- Job: keep a rocking wheel arm from sliding off the end of its fixed pivot shaft.
- Shaft: 35 mm, end face bevelled by 1 mm, with a central M10 thread 22 mm deep.
- The arm runs on a flanged bush. Its flange is 47 mm across and its face lies 0.3 mm inside the shaft's end; that play must stay.
- The arm rocks 3 degrees each way against the part.
- Side force when the wheels scrub: at most 3.8 kN on the arm × 0.6 grip = 2.3 kN, outward.
- A body cover stands 30 mm beyond the shaft's end.
- Splashes of dirt from the wheels; 800 a year.

The shaft's end sets the arm's play, so the part only has to be a flat disc clamped against it. I turn it from free-cutting bar and zinc-plate it.

At 48 mm across it covers the whole 47 mm flange, so the bush wears evenly. The 11 mm bore clears an M10 screw, and both faces are flat with 0.5 mm bevels, so it cannot be fitted the wrong way round.

Thickness follows from the side force. The flange pushes the disc outward, about 12.5 mm outside the 16 mm screw head that holds it. That gives 2300 N × 12.5 mm / (π × 16 mm) = 572 N mm per mm, and 95 MPa in 6 mm of steel. With a 10 mm screw head the stack is 16 mm, inside the 30 mm available.

CAD program (FreeCAD, mm):

```python
"""Pivot cap."""

import FreeCAD as App
import Part
from FreeCAD import Vector

PIVOT_D = 35
CLEAR = {3: 3.4, 4: 4.5, 5: 5.5, 6: 6.6, 8: 9, 10: 11, 12: 13.5}
BUSH = {16: (18, 17, 24), 20: (23, 11.5, 30), 35: (39, 26, 47)}  # flanged composite bushes: seat, length, flange
LEAD_IN = 0.5

END_CAP_T = 6

cap = Part.makeCylinder((BUSH[PIVOT_D][2] + 1) / 2, END_CAP_T)
cap = cap.cut(Part.makeCylinder(CLEAR[10] / 2, END_CAP_T + 2, Vector(0, 0, -1)))
cap = cap.makeChamfer(LEAD_IN, [e for e in cap.Edges if isinstance(e.Curve, Part.Circle)])

result = cap
Part.show(result)
```
